A pair of spur gears runs in grease in each side of a robot's wrist. This part closes one side, and the same piece should fit both. It works in coolant mist and may be knocked against machine doors.

Sizes from the housing's joint face and the large gear's axis:
- Large gear: 123 mm across, standing 7 mm above the face. On one side its end washer (22 mm across) reaches 10 mm and a 9.5 mm screw head 12.8 mm.
- Small gear: 99 mm behind, 81 mm across, standing 8 mm high.
- Housing rim: 11.5 mm wide, with outer radii of 75 and 63 mm round the two axes.
- M4 threads, angles from straight ahead: ±35° and ±100° at 69.5 mm round the large gear; ±110° and 180° at 57.5 mm round the small one.
- Height above the face: 30 mm at most.
- 3,000 a year.

I need a light, stiff lid with a hollow for two gears and one taller screw head. At 3,000 a year a permanent mould in A356 suits it. Outer and inner walls have 2° of draft, and the joint face and holes are machined.

The hollow follows the rim and is 10 mm deep, so it clears the large gear by 3 mm and the small one by 2 mm. Making all of it deep enough for the screw head would need a higher roof over the small gear too. Instead, a small cone over the large gear's axis goes to 13.5 mm, 0.7 mm above the head. A shallow crown outside keeps 3.5 mm of metal over that cone, and the cover ends up 17 mm high.

The seven screw heads sit deep in 8 mm counterbores with 5 mm of metal under them, safe from knocks. The outline and holes are symmetrical about the line through both gears, so one casting fits either side.

Plain metal on metal would let coolant into the grease, so the joint face gets a thin, unbroken bead of flange sealant at assembly. It is laid between the hollow and the screw holes, where the face is 3.7 mm wide, and so also stops coolant that creeps in past the screws.

The model, in CadQuery:

```python
"""Wrist cover. z counts from the middle of the wrist, so the joint face lies at z = 60; the large gear's axis is x = y = 0, and +x is straight ahead."""

import math
import cadquery as cq


def polar(radius, angle, centre=(0, 0)):
    return centre[0] + radius * math.cos(math.radians(angle)), centre[1] + radius * math.sin(math.radians(angle))


def centres(a, b):
    return a[0] * (a[1] + b[1]) / 2


CHEEK_PINION, CHEEK_WHEEL = (1.5, 52), (1.5, 80)  # module, teeth
CROSS = (-centres(CHEEK_PINION, CHEEK_WHEEL), 0)
CHEEK = [(0, 0, 75), (*CROSS, 63)]
CHEEK_FACE = 60  # takes a bead of flange sealant, inside the screws
COVER_ROOF = 73.5
WRIST_HALF = 76
CHEEK_SCREWS = [*(polar(69.5, a) for a in (-100, -35, 35, 100)), *(polar(57.5, a, CROSS) for a in (110, 180, 250))]
SCREWS = {3: (0.5, 3.4, 5.5, 2.5, 6.5), 4: (0.7, 4.5, 7, 3, 8), 5: (0.8, 5.5, 8.5, 4, 10), 6: (1, 6.6, 10, 5, 11), 8: (1.25, 9, 13, 6, 15), 10: (1.5, 11, 16, 8, 17.5)}


def belt(circles, z, grow=0):
    """The outline drawn tight round two circles (u, v, radius), the second straight behind the first."""
    a, b = circles
    out = 180 - math.degrees(math.acos((a[2] - b[2]) / math.dist(a[:2], b[:2])))
    front, back = a[2] + grow, b[2] + grow
    return (
        cq.Workplane("XY", origin=(0, 0, z))
        .moveTo(*polar(front, -out, a))
        .threePointArc(polar(front, 0, a), polar(front, out, a))
        .lineTo(*polar(back, out, b))
        .threePointArc(polar(back, 180, b), polar(back, -out, b))
        .close()
    )


def wrist_cover_casting():
    body = belt(CHEEK, CHEEK_FACE).extrude(WRIST_HALF - 2 - CHEEK_FACE, taper=2).edges(">Z").fillet(5)

    section = (
        cq.Sketch()
        .polygon([(0, 65), (73, 65), (72, WRIST_HALF - 1), (40, WRIST_HALF + 1), (0, WRIST_HALF + 1), (0, 65)])
        .vertices(cq.selectors.NearestToPointSelector((72, WRIST_HALF - 1, 0)))
        .fillet(6)
        .reset()
        .vertices(cq.selectors.NearestToPointSelector((40, WRIST_HALF + 1, 0)))
        .fillet(100)
        .reset()
    )
    dome = cq.Workplane("XZ").placeSketch(section).revolve(360, (0, 0, 0), (0, 1, 0))

    pocket = belt(CHEEK, CHEEK_FACE - 1, -11.5).extrude(70 - (CHEEK_FACE - 1), taper=2).edges(">Z").fillet(2)
    recess = (
        cq.Workplane("XZ")
        .polyline([(0, 69), (17, 69), (12, COVER_ROOF), (0, COVER_ROOF)])
        .close()
        .revolve(360, (0, 0, 0), (0, 1, 0))
    )
    return body.union(dome).cut(pocket).cut(recess)


cover = (
    wrist_cover_casting()
    .copyWorkplane(cq.Workplane("XY", origin=(0, 0, WRIST_HALF)))
    .pushPoints(CHEEK_SCREWS)
    .cboreHole(SCREWS[4][1], SCREWS[4][4], 11, 16)
)

result = cover
```
